Under a sack gripper a catching tray swings on a cross shaft, turned by an air-driven rotary cylinder. Positions are from the shaft's middle.

- Ball bearings, 25 mm bore: 320 to 335 mm on each side. They alone may carry the shaft.
- Hubs for the tray's arms, 25.03 mm bore: 335 to 394 mm on each side, each held by an 8 mm cross pin at 353 mm.
- The cylinder's hollow pinion, 25.03 mm bore: 201 to 314 mm on one side, driving through an 8 mm cross pin at 212 mm.
- The shaft is pushed in from one end, through everything.
- Torque: up to 70 N m.
- A caught sack weighs 785 N, shared by arms 385 mm out.
- Dusty, sometimes damp; 300 a year.

Everything slides on from the end, so the shaft keeps one main diameter, 24.99 mm. It is sawn to 788 mm from inch bar and ground centreless. Stainless 304 needs no coating that would spoil the fit.

If the pinion fitted closely, it would act as a third bearing and fight the other two. The shaft is therefore ground down to 24.6 mm from 198 to 317 mm. That leaves 0.2 mm all round inside the pinion, and only the cross pin connects them.

At that pin 70 N m presses the hole's edges with at most 6T/(d·D²) = 87 MPa. The sack's weight bends the shaft by 392 N × 57.5 mm = 23 N m, about 35 MPa at the same hole. Both are well below the yield strength of 304.

All three pin holes are reamed in one direction, which keeps both arms in line.

The part in CadQuery (millimetres):

```python
"""Swing shaft."""

import cadquery as cq

HANGER_Y = 315
SWING_D = 25
CROSS_PIN = (8, 45)
SWING_NECK = 24.6
SECTOR_Y = 380
HUB_PIN_Y = 353
DRIVE_PIN_Y = 212

SHAFT_HALF, SWING_SEAT = SECTOR_Y + 14, SWING_D - 0.01  # h6
NECK_ENDS = (DRIVE_PIN_Y - 14, HANGER_Y + 2)
SHAFT_PINS = [(0, v) for v in (-HUB_PIN_Y, DRIVE_PIN_Y, HUB_PIN_Y)]

neck = (
    cq.Workplane("XY")
    .workplane(offset=NECK_ENDS[0])
    .circle(SWING_D)
    .circle(SWING_NECK / 2)
    .extrude(NECK_ENDS[1] - NECK_ENDS[0])
)
pins = (
    cq.Workplane("YZ")
    .pushPoints(SHAFT_PINS)
    .circle(CROSS_PIN[0] / 2)
    .extrude(SWING_D, both=True)
)

shaft = (
    cq.Workplane("XY")
    .circle(SWING_SEAT / 2)
    .extrude(SHAFT_HALF, both=True)
    .cut(neck)
    .cut(pins)
)

result = shaft
```
